Outer half of a toy robot's right forearm, 100,000 a year. It carries the elbow's pivot and stop, and closes on an inner half to trap elbow and hand.

Datum: the elbow's axis on the seam plane; outward is positive.
- The elbow piece is a barrel 25 mm across and 12.6 wide, centred on the seam. It is hollow inside 21 mm, but for a 2 mm middle web and a hub 9.7 across and 6 long with a 6.3 bore. A curved slot in the web, 3.3 wide at 8 mm radius, spans 159° about straight down. The forearm bends 80°, starting straight. A 6 × 2 friction ring sits on the pivot between the hub and the inner half, squeezed to 1.6.
- Screws of 2.6 mm come from the inner half: one on the elbow's axis, where the halves meet at −4.6, and one 44 below, where they meet at the seam.
- The hand's 10 mm neck enters at 66 below. Its flange, 14.6 across and 1.8 thick, starts 63.5 below. An 8 × 2 ring above it is squeezed to 1.7, on an 8 mm stem that ends 58.3 below. A stop lug on the flange reaches 9.3 from the wrist's axis and sweeps through this half.

A 20 N push at the hand, 99 mm from the elbow, must be held at the stop.

The stop decides the inside of this shell: 20 N × 99 mm = 2 N m, which is 250 N at the slot's 8 mm radius. The lug that takes it is an arc about 3 mm thick and 80° long, standing on the cheek and reaching 1.5 mm past the seam. Alone it would twist, because it is a long open strip. Two 1.4 mm webs tie its ends to the journal and close it to a box as far as the hub.

The journal is 5.85 mm across in the 6.3 mm bore and runs to the inner half. It takes the elbow's screw in its end. Crossed ribs round its root form the shoulder for the hub.

A boss 44 mm down takes the other screw. At the wrist the end wall holds the flange, and a shelf presses the ring. A lip 1.5 mm high locates the halves.

Journal, lug and boss all point across the seam, so the shell is injection moulded in ABS without a slide. At the wrist the lip is cut back to a straight gap of 10.4 mm. With the round bore alone, its ends would overhang the bore by 0.22 mm a side, catch on the mould's core and leave 9.85 mm for the 10 mm neck.

The part in CadQuery (millimetres):

```python
"""Forearm outer right."""

import math
import cadquery as cq

FOREARM = 66
ELBOW_BEND = 80
WALL = 2
DRAFT = 0.6
LEAN = 0.05  # draft of the skins where they leave a seam
LIP = 1.5  # height of the lip along a seam
PLAY = 0.15  # a side, at journals
REACH = 44  # ribs and posts start this far from the seam, and the skin trims them
SIDE = cq.Plane.named("YZ")  # the seam between the forearm's halves; its levels count outward
FOREARM_ROWS = [((-3, -10, -17), -15, 12, 11), ((-8, -15, -21), -18, 14.5, 16), (-32, -19, 17, 18.8),
                (-48, -18.5, 18, 19.4), (-59, -16.5, 16.5, 17.6), (-65.7, -12, 12, 12)]
ELBOW_GAP = 6.5
ELBOW_CHEEK = [(ELBOW_GAP, 13.5, 19), (15, 13.2, 16), (19.5, 10.5, 10.5)]
SCREW = 2.6
PILOT = 0.82  # of the screw's diameter
FOREARM_SCREWS = [(0, 0, -4.6), (0, -44, 0)]
SQUEEZED = 1.7
ELBOW_RING = 6
WRIST_RING = 8
FLANGE = 1.8
BARREL_HUB = 3
ELBOW_STOP = (8, 3, 80)  # radius, thickness and sweep of the stop lug
ELBOW_WEB = 1.4  # from the journal to each end of that lug
WRIST_D = 10
WRIST_SEAT = 2.45


def eased(line, soft, closed):
    """Poles of the parabolas that round a polyline's corners over soft mm, or wholly if soft is None."""
    poles, legs = [], list(zip(line, line[1:] + line[:closed]))
    for k, (a, b) in enumerate(legs):
        step = (b - a) * (min(soft / (b - a).Length, 0.4) if soft else 0.5)
        start = a if k == 0 and not closed else a + step
        end = b if k == len(legs) - 1 and not closed else b - step
        poles += [start, (start + end) * 0.5, end, b] if soft else [start if k == 0 else end, b]
    return poles + poles[:1] if closed else poles[:-1]


def curve(poles):
    return cq.Wire.assembleEdges([cq.Edge.makeBezier(poles[k:k + 3]) for k in range(0, len(poles) - 2, 2)])


def straight(poles, to):
    return poles + [(poles[-1] + to) * 0.5, to]


def lofted(sections, soft):
    """The solid through closed sections, rounded from one to the next."""
    rows = list(zip(*[eased(list(column), soft, False) for column in zip(*sections)]))
    faces = [cq.Face.makeFromWires(curve(sections[k]), []) for k in (0, -1)]
    for i in range(0, len(rows) - 2, 2):
        band = [curve([p * (1 - t) ** 2 + q * (2 * t * (1 - t)) + r * t ** 2 for p, q, r in zip(*rows[i:i + 3])])
                for t in (0, 0.25, 0.5, 0.75, 1)]
        faces += [face for face in cq.Solid.makeLoft(band).Faces() if face.geomType() == "BSPLINE"]
    return cq.Solid.makeSolid(cq.Shell.makeShell(faces)).fix()


def inset(net, wall, closed):
    """A net of points moved inward by wall; its rows run anticlockwise about the way from one to the next."""
    def legs(line, k, closed):
        return [(line[(i + 1) % len(line)] - line[i]).normalized() for i in (k - 1, k) if closed or 0 <= i < len(line) - 1]

    def moved(i, j):
        normals = [a.cross(b).normalized() for a in legs(net[i], j, closed) for b in legs([row[j] for row in net], i, False)]
        mean = sum(normals, cq.Vector()).normalized()
        return net[i][j] - mean * (wall * len(normals) / sum(mean.dot(n) for n in normals))

    return [[moved(i, j) for j in range(len(row))] for i, row in enumerate(net)]


def past(wall):
    """How far a body runs on past its seam: the room inside a shell also shapes the lip."""
    return LIP + 1 if wall else 0.3


def stack(levels, wall=0, soft=None):
    """A body through outlines that lie one above the other; with wall, the room inside it."""
    net = inset([[cq.Vector(u, v, level) for u, v in points] for level, points in levels], wall, True)
    for k, level in ((0, levels[0][0] - past(wall)), (-1, levels[-1][0] - wall)):
        net[k] = [cq.Vector(p.x, p.y, level) for p in net[k]]
    return lofted([eased([SIDE.toWorldCoords(p) for p in row], soft, True) for row in net], soft)


def limb_net(rows, wall, beyond, full=0.42):
    """full: 0.42 is an ellipse."""
    net = []
    for along, u0, u1, high in rows:
        v0, v, v1 = along if isinstance(along, tuple) else (along,) * 3
        band, bevel = full * high, (1 - full) * (u1 - u0) / 2
        corners = [(u1, v1, 0), (u1 - LEAN * band, v1, band), (u1 - bevel, v, high), (u0 + bevel, v, high),
                   (u0 + LEAN * band, v0, band), (u0, v0, 0)]
        net.append([cq.Vector(*corner) for corner in corners])
    ends, net = (net[0], net[-1]), inset(net, wall, False)
    for row in net:
        for j in (0, -1):
            row[j] = cq.Vector(row[j].x, row[j].y, -beyond)
    for k, way, (a, *_, b) in zip((0, -1), (-1, 1), ends):  # the flat ends, with their draft
        net[k] = [cq.Vector(p.x, a.y + (b.y - a.y) * (p.x - a.x) / (b.x - a.x) + way * (wall + (p.z - a.z) * LEAN / 4), p.z)
                  for p in net[k]]
    return net


def limb(rows, wall=0):
    """One half of a limb, through rows from the top down; with wall, the room inside it."""
    sections = [eased([SIDE.toWorldCoords(p) for p in row], None, False) for row in limb_net(rows, wall, past(wall))]
    return lofted([straight(poles, poles[0]) for poles in sections], None)


def limb_rim(rows, wall):
    """The limb's outline on the seam, wall further in."""
    net = limb_net(rows, wall, 0)
    down, up = (eased([SIDE.toWorldCoords(row[j]) for row in net], None, False) for j in (0, -1))
    return curve(straight(straight(down, up[-1]) + up[-2::-1], down[0]))


def turned(at, *steps):
    """A round body about the seam's normal through at: (diameter, level) from one end to the other."""
    profile = [(steps[0][1], 0), *((level, d / 2) for d, level in steps), (steps[-1][1], 0)]
    return (cq.Workplane("XY").polyline(profile).close().revolve(360, (0, 0), (1, 0))
            .rotate((0, 0, 0), (1, 0, 0), 37).translate((0, *at)))


def post(at, d, tip, root):
    """A round post, d across at its tip and wider by its draft toward its root."""
    return turned(at, (d, tip), (d + 2 * abs(root - tip) * math.tan(math.radians(DRAFT)), root))


def pilot(at, mouth, end):
    """The hole in which a screw forms its thread, with a lead-in; it narrows by its draft."""
    narrow = 2 * (end - mouth) * math.tan(math.radians(DRAFT))
    return turned(at, (SCREW + 0.2, mouth), (PILOT * SCREW, mouth + 0.4), (PILOT * SCREW - narrow, end))


def grown(corners, by):
    """A polygon with every side moved outward."""
    normals = [cq.Vector(b[1] - a[1], a[0] - b[0], 0).normalized() for a, b in zip(corners, corners[1:] + corners[:1])]
    moves = [(m + n) * (by / (1 + m.dot(n))) for m, n in zip(normals[-1:] + normals, normals)]
    return [(u + move.x, v + move.y) for (u, v), move in zip(corners, moves)]


def round_pad(corners, root, tip, soft):
    """A prism on a polygon with rounded corners, which narrows by its draft from root to tip."""
    shrunk = grown(corners, -abs(tip - root) * math.tan(math.radians(DRAFT)))
    return cq.Solid.makeLoft([curve(eased([SIDE.toWorldCoords(cq.Vector(u, v, level)) for u, v in points], soft, True))
                              for points, level in ((corners, root), (shrunk, tip))], True)


def polar(radius, angle, at=(0, 0)):
    return at[0] + radius * math.cos(math.radians(angle)), at[1] + radius * math.sin(math.radians(angle))


def arc_slot(plane, radius, middle, sweep, wide):
    start, end = middle - sweep / 2, middle + sweep / 2
    inner, outer = radius - wide / 2, radius + wide / 2
    return (plane.moveTo(*polar(outer, start))
            .threePointArc(polar(outer, middle), polar(outer, end))
            .threePointArc(polar(wide / 2, end + 90, polar(radius, end)), polar(inner, end))
            .threePointArc(polar(inner, middle), polar(inner, start))
            .threePointArc(polar(wide / 2, start - 90, polar(radius, start)), polar(outer, start))
            .close())


def cheek(levels, z):
    """Outlines of a hinge's cheek: round above its axis, and running down into its limb."""
    return [(level, [polar(r / math.cos(math.pi / 8), 22.5 + 45 * k, (0, z))
                     for k in range(-1, 5)] + [(-0.6 * r, z - down), (0.6 * r, z - down)]) for level, r, down in levels]


def rib(u0, u1, v0, v1, tip, root=REACH):
    """A rib or block of that size at its tip, thicker by its draft toward the wall."""
    more = 2 * abs(root - tip) * math.tan(math.radians(DRAFT))
    return (cq.Workplane("YZ", origin=(root, (u0 + u1) / 2, (v0 + v1) / 2))
            .rect(u1 - u0 + more, v1 - v0 + more).extrude(tip - root, taper=DRAFT))


def boss(at, tip, root=REACH):
    """A post for a thread-forming screw, cored down to the wall."""
    return post(at, SCREW + 2.8, tip, root).cut(pilot(at, tip, root))


def forearm_skin(wall=0):
    return cq.Workplane(obj=limb(FOREARM_ROWS, wall)).union(cq.Workplane(obj=stack(cheek(ELBOW_CHEEK, 0), wall, 4)))


def mouth(levels, z):
    """The gap between a hinge's cheeks."""
    (gap, outline), *_ = cheek(levels, z)
    return cq.Workplane(obj=round_pad(grown(outline, 0.4), -3, gap, 4))


def half_shell():
    """One half of the shell: its skin less its room, with what stands inside it, and a lip."""
    shelf = WRIST_SEAT + FLANGE + SQUEEZED - FOREARM
    u, v, tip = FOREARM_SCREWS[1]
    room = (forearm_skin(WALL)
            .cut(boss((u, v), tip))
            .cut(rib(-20, 20, shelf + 0.05, shelf + 1.3, 0.1, 20)))
    lip = cq.Solid.extrudeLinear(limb_rim(FOREARM_ROWS, WALL / 2 + 0.05), [limb_rim(FOREARM_ROWS, WALL + 0.6)],
                                 cq.Vector(-LIP, 0, 0))
    return (forearm_skin()
            .cut(cq.Workplane("YZ").rect(100, 200).extrude(-10))
            .union(cq.Workplane(obj=lip))
            .cut(room))


def make_forearm_outer_right():
    meet = FOREARM_SCREWS[0][2]
    floor = ELBOW_CHEEK[-1][0] - 1

    # the elbow's gap and the wrist's bore
    bore, ring = WRIST_D / 2 + PLAY, WRIST_RING / 2 + PLAY
    wrist = (cq.Workplane("XZ")
             .polyline([(0, -FOREARM - 1), (bore, -FOREARM - 1), (bore, 3 - FOREARM),
                        (ring, 5 - FOREARM), (ring, 9 - FOREARM), (0, 9 - FOREARM)])
             .close().revolve(360, (0, 0), (0, 1)).rotate((0, 0, 0), (0, 0, 1), 37))
    shell = half_shell().cut(mouth(ELBOW_CHEEK, 0)).cut(wrist)

    # the elbow's journal, its shoulder and its stop lug
    shell = shell.union(turned((0, 0), (ELBOW_RING - 0.8, meet), (ELBOW_RING - 0.15, meet + 0.4), (ELBOW_RING + 0.3, floor)))
    wide = ELBOW_RING + 3.4
    for u, v in ((wide / 2, 0.6), (0.6, wide / 2)):
        shell = shell.union(rib(-u, u, -v, v, BARREL_HUB, floor))
    radius, thick, sweep = ELBOW_STOP
    shell = shell.union(arc_slot(cq.Workplane("YZ", origin=(floor, 0, 0)), radius, 270 - ELBOW_BEND / 2, sweep, thick + 0.4)
                        .extrude(-1.5 - floor, taper=DRAFT))
    half = ELBOW_WEB / 2  # two webs close lug and journal to a box, which takes the stop's torque into the cheek
    shell = (shell.union(rib(-radius, 0, -half, half, BARREL_HUB, floor))
             .union(rib(-half, half, -radius, 0, BARREL_HUB, floor))
             .cut(pilot((0, 0), meet, floor - 1)))

    wide = WRIST_D / 2 + 0.2  # past the seam the round bore narrows, so the lip gets a straight gap for the hand's neck
    return shell.cut(cq.Workplane("YZ", origin=(0, 0, 1 - FOREARM)).rect(2 * wide, 4).extrude(-LIP - 1))


result = make_forearm_outer_right()
```
